Close the end of a stepped bore in an iron valve head, and clamp what lies inside it. From the head's outer face, the bore has a smooth recess 14.5 mm in diameter and 5 deep, then an M14x1 thread cut to 19.6 mm.

A hardened guide with a ring-shaped end, 10 mm outside and 6.5 inside, waits 18 mm below the face. It must be held with more force than the oil can push back. A small piston inside the guide also rests against the plug.

The oil reaches 350 bar and passes the thread, so the seal belongs in the recess: a 12 x 1.5 O-ring with a 1 mm back-up ring on its outer side. The plug should end flush with the face and come out with a common key. We build 3,000 a year.

Oil acts on the whole recess: 165 mm² x 35 = 5.8 kN. The plug therefore has to clamp harder than that, and 15 Nm on the M14x1 thread gives about 8 kN.

It is turned from free-cutting steel 11SMnPb30 and is 18 mm long, so its flat inner end meets the guide while the outer end lies flush. No shoulder touches the head first, and all the clamping force reaches the guide.

A 14.44 mm flange, 2 thick, closes the recess. Behind it a groove, 12 mm at the root and 3 wide, holds both rings. The thread takes the remaining 13 mm.

The 8 mm hexagon socket is 6 deep and passes under the groove, where 1.4 mm stays at its corners. The oil's pull on the flange, 1.8 kN over 58 mm², is only about 32 MPa there.

The model, in CadQuery:

```python
"""End plug."""

from math import cos, radians, sin, tan
import cadquery as cq

END_RING = (12, 1.5)
RING_GROOVE_W = 2
BACK_UP_T = 1
BACKED_GROOVE_W = RING_GROOVE_W + BACK_UP_T
POINT = 140
BREAK, EDGE, THREAD_START = 0.2, 0.5, 0.7  # BREAK and THREAD_START are chamfers, EDGE the pilot hole's extra depth
END_HEAD_D = 14.44
END_SOCKET = (8, 6)
END_SINK_D = 9
END_M = 14
END_L = 18
END_HEAD_T = 2


def point_length(d, point=POINT):
    return d / 2 / tan(radians(point / 2))


def spin(outline):
    """Revolves an outline of (diameter, z) about the z axis."""
    return (
        cq.Workplane("XZ")
        .polyline([(d / 2, z) for d, z in outline])
        .close()
        .revolve(360, (0, 0), (0, 1))
    )


def key_socket(across, depth):
    corner_r = across / 2 / cos(radians(30))
    corners = [
        (corner_r * cos(radians(a)), corner_r * sin(radians(a)))
        for a in range(0, 360, 60)
    ]
    return cq.Workplane("XY").polyline(corners).close().extrude(depth)


def socket(across, depth):
    """A broached hexagon in the face z = 0, with its pilot hole as chip room."""
    d, pilot_depth = socket_pilot(across, depth)
    pilot = spin([(0, 0), (d, 0), (d, pilot_depth), (0, pilot_depth + point_length(d))])
    return key_socket(across, depth).union(pilot)


def countersink(d):
    return spin([(0, 0), (d, 0), (0, d / 2)])


def socket_pilot(across, depth):
    return across + 0.1, depth + EDGE


def end_plug_outline():
    thread_z = END_HEAD_T + BACKED_GROOVE_W
    return [
        (0, 0),
        (END_HEAD_D - 2 * BREAK, 0),
        (END_HEAD_D, BREAK),
        (END_HEAD_D, END_HEAD_T),
        (END_RING[0], END_HEAD_T),
        (END_RING[0], thread_z),
        (END_M, thread_z),
        (END_M, END_L - THREAD_START),
        (END_M - 2 * THREAD_START, END_L),
        (0, END_L),
    ]


result = (
    spin(end_plug_outline())
    .cut(socket(*END_SOCKET))
    .cut(countersink(END_SINK_D))
)
```
